Lower body of a floor robot's pull-out box: 200 ml of dust, 170 ml of water kept apart. Owners should see the levels. 50,000 a year. Millimetres; x, y from robot centre, z from floor.

- Bay 184 wide; front face at y 78.5 meets foam; rear within radius 151.5. Body floor from z 12.2; a deck is welded on at z 69.
- Air enters x -25 to 31, z 23 to 35; leaves x 8 to 44, above z 57.8.
- Filter basket: x -20 to 48, y 82 to 129, underside z 46; a key at y 122 sticks out 3 toward -x. It must not fit reversed.
- Two wicks, 4 × 16, at (±72, 112), from z 2.5. Pad top z 3; it alone may draw water.
- Pad holder hooks, 10 wide: (±85.8, 101), (0, 148.2).
- Latch, 23.4 wide, y 140 to 147.5, narrowing to 19.4 behind; underside z 47, drops 3 onto a stop. Its 6.5 spring stands at y 144.
- Skid wire, 1.5 thick: legs at x ±74, z 11.6.

Smoked ABS of a transparent grade shows the levels and welds to a deck of the same plastic. The box is injection moulded, open at the top; a slide forms the air inlet, and the skid wire's two 1.6 mm holes are drilled.

The bin takes the middle, 120 × 48 mm. Below the basket it holds about 180 ml and beside it some 55 ml more. The tank wraps round its sides and rear and holds about 200 ml. With the draft, the walls grow from about 1.5 mm at the top to 2.6 mm at the floor.

Ribs carry the basket at z 46. One taller rib stands where the key would come if the basket were reversed, and holds it up.

The wicks are gripped in 3.7 mm holes, with nozzles round them down to z 4. Air can enter only by a 1 mm hole that ends on the pad at z 3, so a soaked pad stops the flow.

A rear slot guides the latch, and a 4.5 mm post centres its spring and stops it at z 44. Side notches clear the hooks.

The model, in FreeCAD:

```python
"""Box."""

import FreeCAD as App
import Part
from FreeCAD import Vector
from math import radians, tan

WALL = 2
THIN = 1.6
DRAFT = 0.55
BLEND = WALL / 2
RIB_BLEND = WALL / 4
BODY_R = 151.5
BELLY = 10
THROAT = (-25, 31, 23, 35)
FAN_AT = (26, -28)
DUCT_W = 36
DUCT_UNDER = 56.2
DUCT_TOP = 69
PORT = (FAN_AT[0] - DUCT_W / 2, FAN_AT[0] + DUCT_W / 2, DUCT_UNDER + THIN, DUCT_TOP)
BOX_X = 91
BOX_FRONT = 78.5
BOX_UNDER = 12.2
BOX_FLOOR = 14.2
BOX_TOP = 69
RAIL_X = 88
BIN = (-60, 60, 80.6, 129)
BASKET_X = (-20, 48)
BASKET_Z = 46
BASKET_KEY = (122, 3)
LATCH_Y, LATCH_W, LATCH_Z, LATCH_TRAVEL, LATCH_POST_Y = (140, 147.5, 150.5), 19.4, 47, 3, 144
LATCH_PLAY = 0.1
WICKS = [(-72, 112), (72, 112)]
WICK_D = 4
NOZZLE_D, NOZZLE_Z, AIR_AT, AIR_NOZZLE_D, AIR_HOLE = 6.4, 4, (-72, 122), 5, 1
HOOK_X = 85.8
HOOK_Y = 101
TAIL_HOOK_Y = 148.2
HOOK_W = 10
SKID_X = 74
SKID_Z = 11.6
SKID_D = 1.6
SKID_LEG = 7
PAD_FRONT = 86
HOLDER_UNDER = 3
SIDES = (-1, 1)
LEAN = tan(radians(DRAFT))
UP = Vector(0, 0, 1)


def block(w, h, *places):
    return [(x - w / 2, x + w / 2, y - h / 2, y + h / 2) for x, y in places]


def wedge(bottom, top, z0, z1):
    """The solid between a rectangle at z0 and one at z1 above it."""
    (x0, x1, y0, y1), (u0, u1, v0, v1) = bottom, top
    solid = Part.makeWedge(x0, z0, -y1, -v1, u0, x1, z1, -y0, -v0, u1)
    return solid.rotated(Vector(0, 0, 0), Vector(1, 0, 0), 90)


def prism(x0, x1, y0, y1, z0, z1, r=0, draft=DRAFT):
    """The rectangle drawn from z0 to z1; its sides lean in by the draft."""
    inset = abs(z1 - z0) * tan(radians(draft))
    a, b = (0, inset) if z1 > z0 else (inset, 0)
    low, high = min(z0, z1), max(z0, z1)
    if not r:
        return wedge((x0 + a, x1 - a, y0 + a, y1 - a), (x0 + b, x1 - b, y0 + b, y1 - b), low, high)
    along = wedge((x0 + a, x1 - a, y0 + r, y1 - r), (x0 + b, x1 - b, y0 + r, y1 - r), low, high)
    across = wedge((x0 + r, x1 - r, y0 + a, y1 - a), (x0 + r, x1 - r, y0 + b, y1 - b), low, high)
    corners = []
    for x, y, turn in [(x1 - r, y1 - r, 0), (x0 + r, y1 - r, 90), (x0 + r, y0 + r, 180), (x1 - r, y0 + r, 270)]:
        at = Vector(x, y, low)
        corners.append(Part.makeCone(r - a, r - b, high - low, at, UP, 90).rotated(at, UP, turn))
    return along.fuse([across] + corners).removeSplitter()


def disc(d, at, z0, z1, draft=DRAFT):
    """The disc drawn from z0 to z1; its side leans in by the draft."""
    height = abs(z1 - z0)
    base, way = Vector(at[0], at[1], z0), Vector(0, 0, 1 if z1 > z0 else -1)
    if not draft:
        return Part.makeCylinder(d / 2, height, base, way)
    return Part.makeCone(d / 2, d / 2 - height * tan(radians(draft)), height, base, way)


def level_edges(shape, z):
    return [e for e in shape.Edges if abs(e.CenterOfMass.z - z) < 0.01]


def box_outline(z0, z1, inset=0, draft=DRAFT):
    return disc(2 * (BODY_R - inset), (0, 0), z0, z1, draft).common(
        prism(inset - BOX_X, BOX_X - inset, BOX_FRONT + inset, 200, z0, z1, 0, draft))


LATCH_FIT = LATCH_PLAY - (LATCH_Z - LATCH_TRAVEL - BOX_FLOOR) * LEAN


def latch_guide():
    """Its draft opens it to a close fit at the latch's foot."""
    (y0, y1, _), half = LATCH_Y, LATCH_W / 2 + LATCH_FIT
    guide = prism(-half - 2, half + 2, y0 - LATCH_FIT, 160, BOX_FLOOR, BOX_TOP, RIB_BLEND, -DRAFT)
    guide = guide.common(prism(-half - 10, half + 10, y0 - 10, y1 + LATCH_FIT, BOX_FLOOR, BOX_TOP, 0, -DRAFT))
    return [guide, prism(-half - 0.1, half + 0.1, y1 - 1, 160, BOX_FLOOR, BOX_TOP, 0, -DRAFT)]


def hook_notches(z0, z1, grow=0):
    """The two places at the sides where the pad holder hooks on."""
    x, y0, y1 = HOOK_X - 3 - grow, HOOK_Y - HOOK_W / 2 - 1 - grow, HOOK_Y + HOOK_W / 2 + 1 + grow
    return [prism(min(s * x, s * 100), max(s * x, s * 100), y0, y1, z0, z1, BLEND + grow, -DRAFT) for s in SIDES]


def at_hooks(shape):
    """The shape at each hook of the pad holder: x points outward from its inner face."""
    places = [(HOOK_X, HOOK_Y, 0), (-HOOK_X, HOOK_Y, 180), (0, TAIL_HOOK_Y, 90)]
    return [shape.rotated(Vector(0, 0, 0), UP, turn).translated(Vector(x, y, 0)) for x, y, turn in places]


def inlet():
    x0, x1, z0, z1 = THROAT
    solid = Part.makeBox(x1 - x0, 5, z1 - z0, Vector(x0, BOX_FRONT - 1, z0))
    return solid.makeFillet(2, [e for e in solid.Edges if e.BoundBox.YLength > 4])


drilled = True

wall = 2.05
tank = box_outline(BOX_TOP, BOX_FLOOR, wall)
tank = tank.cut(hook_notches(BOX_TOP, BOX_FLOOR, wall))
tank = tank.cut(prism(BIN[0] - THIN, BIN[1] + THIN, 0, BIN[3] + THIN, BOX_TOP, BOX_FLOOR, 0, -DRAFT))
tank = tank.cut(prism(-14, 14, LATCH_Y[0] - LATCH_FIT - wall, 160, BOX_TOP, BOX_FLOOR, 0, -DRAFT))
# The upright corners, without the round ones of the hook notches
corners = [e for e in tank.Edges
           if BOX_FLOOR + 1 < e.CenterOfMass.z < BOX_TOP - 1
           and not BIN[1] + THIN + 1 < abs(e.CenterOfMass.x) < HOOK_X]
tank = tank.makeFillet(BLEND + 0.5, corners)
tank = tank.makeFillet(BLEND, level_edges(tank, BOX_FLOOR))

basket_bin = prism(*BIN, BOX_TOP, BOX_FLOOR, 3)
basket_bin = basket_bin.makeFillet(BLEND, level_edges(basket_bin, BOX_FLOOR))

floor = box_outline(BOX_UNDER, BOX_FLOOR, 0, 0)
floor = floor.cut(at_hooks(Part.makeBox(10.1, HOOK_W + 2, BOX_FLOOR - BOX_UNDER, Vector(-0.1, -HOOK_W / 2 - 1, BOX_UNDER))))
body = box_outline(BOX_FLOOR, BOX_TOP)
body = body.cut(latch_guide() + hook_notches(BOX_FLOOR, BOX_TOP))
rail = Part.makeBox(2 * (RAIL_X - 1), PAD_FRONT - BOX_FRONT, BOX_UNDER - BELLY, Vector(1 - RAIL_X, BOX_FRONT, BELLY))
body = body.fuse([floor, rail]).removeSplitter()
body = body.cut(tank).cut(basket_bin)

ribs = block(1.8, 5, (BASKET_X[1] - 6, BIN[2] + 1.5), (BASKET_X[0] + 6, BIN[3] - 1.5), (BASKET_X[1] - 6, BIN[3] - 1.5))
side_ribs = block(1.9, 5, *[(x, BIN[3] - 1.5) for x in (BASKET_X[0] - 0.8, BASKET_X[1] + 0.8)])
# A basket that is put in the wrong way round stands on this rib with its key
key_rib = (BASKET_X[1] + 0.3, BASKET_X[1] + 2.6, BIN[2] - 1, BIN[2] + BIN[3] - BASKET_KEY[0] + 4)
body = body.fuse(
    [prism(*rib, BOX_FLOOR, BASKET_Z) for rib in ribs]
    + [prism(*rib, BOX_FLOOR, BASKET_Z + 10) for rib in side_ribs]
    + [prism(*key_rib, BOX_FLOOR, BASKET_Z + 12)]
).removeSplitter()


def at_rib_foot(edge):
    """Whether the edge joins a rib to the floor or to a wall of the bin."""
    at = edge.CenterOfMass
    if not (BIN[2] < at.y < BIN[3] and BOX_FLOOR - 1 < at.z < BOX_TOP - 1):
        return False
    if not any(x0 - 0.01 < at.x < x1 + 0.01 and y0 - 0.01 < at.y < y1 + 0.01
               for x0, x1, y0, y1 in ribs + side_ribs + [key_rib]):
        return False
    return at.z < BOX_FLOOR + BLEND + 0.1 or at.y < BIN[2] + 0.6 or at.y > BIN[3] - 0.6


body = body.makeFillet(RIB_BLEND, [e for e in body.Edges if at_rib_foot(e)])

body = body.fuse(
    [disc(4.5, (0, LATCH_POST_Y), BOX_FLOOR, LATCH_Z - LATCH_TRAVEL)]
    + [disc(WICK_D + 3.4, at, BOX_FLOOR, BOX_FLOOR + 3, 0) for at in WICKS]
    + [disc(NOZZLE_D, at, BOX_UNDER, NOZZLE_Z) for at in WICKS]
    + [disc(AIR_NOZZLE_D, AIR_AT, BOX_UNDER, HOLDER_UNDER)]
).removeSplitter()
body = body.cut([disc(WICK_D - 0.3, at, NOZZLE_Z, BOX_FLOOR + 4) for at in WICKS])
body = body.cut(disc(AIR_HOLE + 1.4, AIR_AT, BOX_FLOOR + 1, HOLDER_UNDER + 1.4))
body = body.cut(disc(AIR_HOLE, AIR_AT, HOLDER_UNDER, BOX_FLOOR, 0))
body = body.cut(prism(PORT[0], PORT[1], BOX_FRONT - 1, BIN[2] + 2, BOX_TOP + 1, PORT[2]))
body = body.cut(inlet())
if drilled:
    body = body.cut([Part.makeCylinder(SKID_D / 2, SKID_LEG + 0.5, Vector(s * SKID_X, BOX_FRONT - 1, SKID_Z), Vector(0, 1, 0))
                     for s in SIDES])

result = body
Part.show(result)
```
